Each battery of a survey drone drops into a bay and onto an upright power plug. Rain that gets into the bay must not reach the contacts.

- Plug: 30 × 9 with 2 mm corners, standing up through the bay's floor. Its centre is the datum.
- The battery's flat underside lies 2.0 mm above the floor. It can be pushed 0.3 mm lower, onto two ribs, and can rise 0.1 mm before its latches hold it down.
- The plug is near one end of the battery. The latches' hooks, 20 wide, are centred 75 mm from it, near the battery's middle, and the ribs' far ends are 127 mm from it.
- The battery's socket has a flange, 50 × 12, set flush in the underside with a joint of 0.1 mm round it. Its two flush screw heads, 4.5 across, are 20 mm to either side.
- Screw heads stand on the floor at 23 mm to either side along the plug's length, 5.7 across.
- The seal should also take up the battery's vertical play.
- Batteries are changed by hand several times a day, in drizzle and dust.
- Two per aircraft, 400 a year.

A ring of closed-cell foam does both jobs: it keeps water out without soaking it up, and it pushes back. It is cut flat by laser, since a simple outline at 400 a year needs no mould.

The foam is 3 mm thick for a 2 mm gap, so a level battery squeezes it by a third. If the battery is pushed down by its 0.3 mm of play, the foam still has 1.7 mm. In normal use it presses the battery's plug end up toward the latches, while the far end stays on the ribs. The hooks' near edge is 62 mm from the ribs' far ends and can rise 0.3 + 0.1 = 0.4 mm from the battery's lowest position, so this tilt can lift the battery at the plug by 0.4 × 127 / 62 = 0.82 mm from that position. The gap there is then 1.7 + 0.82 = 2.52 mm, and the foam is still squeezed by 0.48 mm, or 16%.

The opening is 30 × 9, the plug's own size, which also places the ring. The ring is glued to the bay's floor, so that it doesn't come away with a battery. The outside is 38 × 16, leaving a sealing band of 4 mm at the ends and 3.5 mm along the sides. Against the battery less of it is unbroken: 1.5 mm along the sides, inside the joint round the socket's flange, and 2.8 mm at the ends, inside the screw heads. Whether that keeps drizzle out at a squeeze of only 16% has to be tested along with the firmness. The ends stop at 19 mm from the centre, about 1 mm short of the screw heads. The foam's firmness has to be settled by test: too soft lets the battery rattle, too hard makes it awkward to latch.

CAD program (CadQuery, mm):

```python
"""Pack gasket."""

import cadquery as cq

GASKET_HIGH = 3
PACK_PLUG = (30, 9)

gasket = (
    cq.Workplane("XY")
    .rect(PACK_PLUG[0] + 8, PACK_PLUG[1] + 7)
    .extrude(GASKET_HIGH)
    .edges("|Z")
    .fillet(4)
)
opening = (
    cq.Workplane("XY")
    .rect(*PACK_PLUG)
    .extrude(GASKET_HIGH)
    .edges("|Z")
    .fillet(2)
)

result = gasket.cut(opening)
```
